Please design the lid over a motor's encoder. It comes off for service and must seal against water jets at up to about 100 °C.

The joint face is z = 0, with minus to the rear. The housing's rim there is 90.6 wide and 88.8 high. The middle of its flat sealing land runs through these corners, mirrored into four quarters: (42.3, 15.3, R5), (32.3, 15.3, R4), (30.3, 26.6, R4), (22.4, 30.2, R5), (18, 37.3, R6), (0, 43.5, R40). The opening lies 2.1 inside that line. M3 threads, 7.5 deep, are at (±25.5, ±33.5), outside the line.

Behind the joint stand a round screen of radius 19.5 to -6.9, three screw heads 6.9 wide to -1.5, at (±22.1, 12.75) and (0, -25.5), and two plugs at x = ±25.3, y = 0, whose leads loop back as far as -11 and out to x = ±32.5. Plugs and leads keep within 5 of y = 0. In the opening, a round board of radius 30 ends 0.9 in front of the joint.

Keep within 25 mm of the joint. No outside load beyond handling. We build 12,000 motors a year, one lid each.

A lid with a curved sealing line and a local bulge is a natural die casting. In A380 the joint face, groove and screw holes can all be drawn in one direction, so the cover is used as cast, with paint as the only later step. Straight groove walls would drag on the die, so they have 5° of draft a side, which opens the groove from 2 at its floor to 2.2 at its mouth.

The rim is 5.5 thick, which gives the screws a solid seat. Only a band across the middle rises, to 15 mm, because only the screen and the lead loops need depth. The room inside goes to -12, 1 mm past the loops, and leaves 3 mm of wall behind it.

The groove follows the land's middle line, 2 wide at its floor and 1.15 deep, so a 1.5 mm cord is squeezed 23%. It passes inside the screws, whose holes therefore need no seals. A 2 mm high lip, 0.2 clear of the opening, centres the cover while the screws go in.

CAD program (FreeCAD, mm):

```python
"""Rear cover."""

import math
import FreeCAD as App
import Part
from FreeCAD import Vector

FLANGE = 98
AXIS_H = FLANGE / 2
REAR_L = 46.5
COVER_L = 15
REAR_DRAFT = 0.6
STOCK = 0.5  # on the housing's machined front face, where the skin's draft starts; the cover has none
TOP_HALF, WALL_LEAN = 31.7, 8  # top flat, and the steep wall that falls from it
SIDE_HALF = 19.2
EDGE_R = 2.5
ROOT_R = 0.8
LUG_T = 5.5
ARM_L = 39  # top and bottom arms of the rear housing
NECK_R, NECK_HALF = 44.5, 38.8
SIDE_END, COVER_HALF = 45.3, 45.1  # the side flats curve in to this at the cover
COVER_T, BULGE_HALF, BULGE_CROWN, BULGE_DRAFT = 5.5, 33, 23.5, 7
BADGE = (40, 7, 0.5)
COVER_SCREWS = [(x, y) for x in (-25.5, 25.5) for y in (-33.5, 33.5)]
GROOVE_W = 2  # at the floor
GROOVE_DEPTH = 1.15
GROOVE_DRAFT = 5  # a side; it opens the mouth to 2.2
COVER_GROOVE = [(42.3, 15.3, 5), (32.3, 15.3, 4), (30.3, 26.6, 4), (22.4, 30.2, 5), (18, 37.3, 6), (0, 43.5, 40)]  # a quarter of its middle line
COVER_LAND, COVER_LIP, COVER_WALL = 2.1, (1.4, 2), 2.5


def tan(degrees):
    return math.tan(math.radians(degrees))


def both_sides(corners):
    """An outline from its half above the X axis."""
    return [*corners, *((x, -y, *r) for x, y, *r in reversed(corners) if y)]


def four_sides(corners):
    """An outline from its first quarter."""
    return both_sides([*corners, *((-x, y, *r) for x, y, *r in reversed(corners) if x)])


def bends(corners):
    """Each corner's point, radius, directions to its neighbours and half angle."""
    spots = [Vector(c[0], c[1], 0) for c in corners]
    found = []
    for k, p in enumerate(spots):
        radius = corners[k][2] if len(corners[k]) > 2 else 0
        a = (spots[k - 1] - p).normalize()
        b = (spots[(k + 1) % len(spots)] - p).normalize()
        found.append((p, radius, a, b, a.getAngle(b) / 2))
    return found


def grown(corners, amount):
    """The corners of a counterclockwise outline, moved outwards by so much."""
    moved = []
    for p, radius, a, b, half in bends(corners):
        step = amount if b.cross(a).z > 0 else -amount
        q = p - (a + b).normalize() * (step / math.sin(half))
        moved.append((q.x, q.y, radius + step if radius else 0))
    return moved


def outline(corners, z):
    """The wire at the height z through the corners (x, y) or (x, y, radius)."""
    up = Vector(0, 0, z)
    runs = []
    for p, radius, a, b, half in bends(corners):
        p = p + up
        if radius:
            reach, inset = radius / math.tan(half), radius / math.sin(half) - radius
            runs.append((p + a * reach, p + (a + b).normalize() * inset, p + b * reach))
        else:
            runs.append((p,))
    edges = []
    for run, following in zip(runs, runs[1:] + runs[:1]):
        if len(run) == 3:
            edges.append(Part.Arc(*run).toShape())
        if (following[0] - run[-1]).Length > 1e-5:
            edges.append(Part.LineSegment(run[-1], following[0]).toShape())
    return Part.Wire(edges)


def tapered(corners, z, amount, taper):
    """The solid that rises (or falls) from the outline at z and narrows by the taper."""
    end = grown(corners, -abs(amount) * tan(taper))
    return Part.makeLoft([outline(corners, z), outline(end, z + amount)], True, True)


def across(corners):
    """The bar along Y with the corners (x, z)."""
    points = [Vector(x, -FLANGE, z) for x, z in corners]
    return Part.Face(Part.makePolygon(points + points[:1])).extrude(Vector(0, 2 * FLANGE, 0))


def edges_at(shape, z):
    return [e for e in shape.Edges if all(abs(p.z - z) < 0.01 for p in e.discretize(Number=5))]


def wall_x(y):
    """Where the steep wall of a corner recess stands at the height y, at the flange."""
    return TOP_HALF + (AXIS_H - y) * tan(WALL_LEAN)


def rear_inset(z):
    return (STOCK - z) * tan(REAR_DRAFT)


def rear_skin():
    """Rear housing and cover behind the arms, as one body; here z = 0 is the housing's front face, 46.5 in front of the joint."""
    end = -REAR_L - COVER_L - 1

    # round neck with flats, blended by a radius of 6
    blend = math.asin(math.sqrt((NECK_R + 6) ** 2 - (NECK_HALF + 6) ** 2) / (NECK_R + 6))
    blend_x = (NECK_R - NECK_HALF * math.cos(blend)) / math.sin(blend)
    neck = tapered(
        four_sides([(NECK_R, NECK_HALF), (blend_x, NECK_HALF, 6), (0, NECK_R / math.cos(blend), NECK_R)]),
        -ARM_L, end + ARM_L, REAR_DRAFT)

    walls = grown(four_sides([(wall_x(0), 0), (wall_x(FLANGE), FLANGE)]), -rear_inset(-ARM_L))
    skin = tapered(walls, -ARM_L, end + ARM_L, REAR_DRAFT).common(neck).removeSplitter()
    steep = [e for e in skin.Edges
             if abs(e.CenterOfMass.x) > 30 and abs(e.CenterOfMass.y) > NECK_HALF - 2]
    skin = skin.makeFillet(EDGE_R + 0.1, steep)

    # side flats
    root = AXIS_H - rear_inset(-LUG_T)
    sections = []
    for z in (-LUG_T, (end - LUG_T) / 2, end):
        sag = (root - SIDE_END + (LUG_T - REAR_L) * tan(REAR_DRAFT)) * ((z + LUG_T) / (REAR_L - LUG_T)) ** 2
        corner = (AXIS_H - rear_inset(z) - sag, SIDE_HALF - rear_inset(z), EDGE_R + 0.2)
        sections.append(outline(four_sides([corner]), z))
    sides = Part.makeLoft(sections, True, False, False, 8)
    sides = sides.cut(Part.makeBox(2 * FLANGE, 2 * FLANGE, ARM_L, Vector(-FLANGE, -FLANGE, -ARM_L)))
    skin = skin.fuse(sides).removeSplitter()
    inner = [e for e in skin.Edges
             if e.Length > 20 and 30 < abs(e.CenterOfMass.x) < 38 and abs(e.CenterOfMass.y) < SIDE_HALF]
    return skin.makeFillet(3, inner)


def core_pin(x, y, mouth, top, bottom, draft=1.5):
    """A tapered pin of the die, from the z of its root to the z of its tip."""
    length = top - bottom
    return Part.makeCone(mouth / 2, mouth / 2 - length * tan(draft), length, Vector(x, y, top), Vector(0, 0, -1))


def groove_line(grow):
    """The cover's groove line, grown by so much."""
    return grown(four_sides(COVER_GROOVE), grow)


def cover_hollows():
    """The room for the encoder, the O-ring's groove and the screw holes."""
    bulge = tapered(
        four_sides([(38.2, 11.3, 1.8), (28.8, 11.3, 6), (27, 17.8, 4), (0, BULGE_CROWN - 1, 90)]),
        COVER_WALL - COVER_T + 0.5, COVER_T - COVER_L, 4)
    bulge = bulge.common(across([
        (SIDE_END, 0), (-SIDE_END, 0), (-SIDE_END, -3),
        (2.5 - BULGE_HALF, -COVER_L + 1), (BULGE_HALF - 2.5, -COVER_L + 1), (SIDE_END, -3)]))
    room = tapered(groove_line(-COVER_LAND - 0.2 - COVER_LIP[0]), COVER_LIP[1], COVER_WALL - COVER_T - COVER_LIP[1], 3)
    room = room.fuse(bulge).removeSplitter()

    groove = tapered(groove_line(GROOVE_W / 2 + GROOVE_DEPTH * tan(GROOVE_DRAFT)), 0, -GROOVE_DEPTH, GROOVE_DRAFT)
    groove = groove.cut(tapered(groove_line(-GROOVE_W / 2), -GROOVE_DEPTH, GROOVE_DEPTH, GROOVE_DRAFT))
    return [room, groove, *(core_pin(x, y, 3.7, 0, -COVER_T) for x, y in COVER_SCREWS)]


bulge = tapered(
    four_sides([(FLANGE, SIDE_HALF), (BULGE_HALF + 2, SIDE_HALF, 20), (0, BULGE_CROWN + 3, 125)]),
    -COVER_T, COVER_T - COVER_L, BULGE_DRAFT)
bulge = bulge.common(Part.makeBox(FLANGE, 2 * FLANGE, COVER_L + 1, Vector(-AXIS_H, -FLANGE, -COVER_L - 1)))
plate = Part.makeBox(FLANGE, 2 * FLANGE, COVER_T, Vector(-AXIS_H, -FLANGE, -COVER_T))
bulge = bulge.fuse(plate).removeSplitter()
bulge = bulge.makeFillet(3.5, [e for e in edges_at(bulge, -COVER_T)
                               if abs(e.CenterOfMass.x) < AXIS_H - 1 and abs(e.CenterOfMass.y) < AXIS_H])
bulge = bulge.makeFillet(0.8, [e for e in edges_at(bulge, -COVER_L) if abs(e.CenterOfMass.x) < AXIS_H - 1])

cover = rear_skin().translated(Vector(0, 0, REAR_L))
cover = cover.common(bulge).removeSplitter()
half = [(COVER_HALF, 1), (COVER_HALF, -COVER_T - 1), (BULGE_HALF - 1.5, -COVER_L - 1)]
cover = cover.common(across([*half, *((-x, z) for x, z in reversed(half))])).removeSplitter()
cover = cover.makeFillet(ROOT_R, [e for e in edges_at(cover, -COVER_T) if abs(e.CenterOfMass.y) > BULGE_CROWN + 5])

# plain pad for the maker's name
pad = tapered(four_sides([(BADGE[0] / 2, BADGE[1] / 2, 1)]), -COVER_L, -BADGE[2], 10)
lip = tapered(groove_line(-COVER_LAND - 0.2), 0, COVER_LIP[1], 8)
cover = cover.fuse([pad, lip]).removeSplitter()
cover = cover.cut(cover_hollows()).removeSplitter()

result = cover
Part.show(result)
```
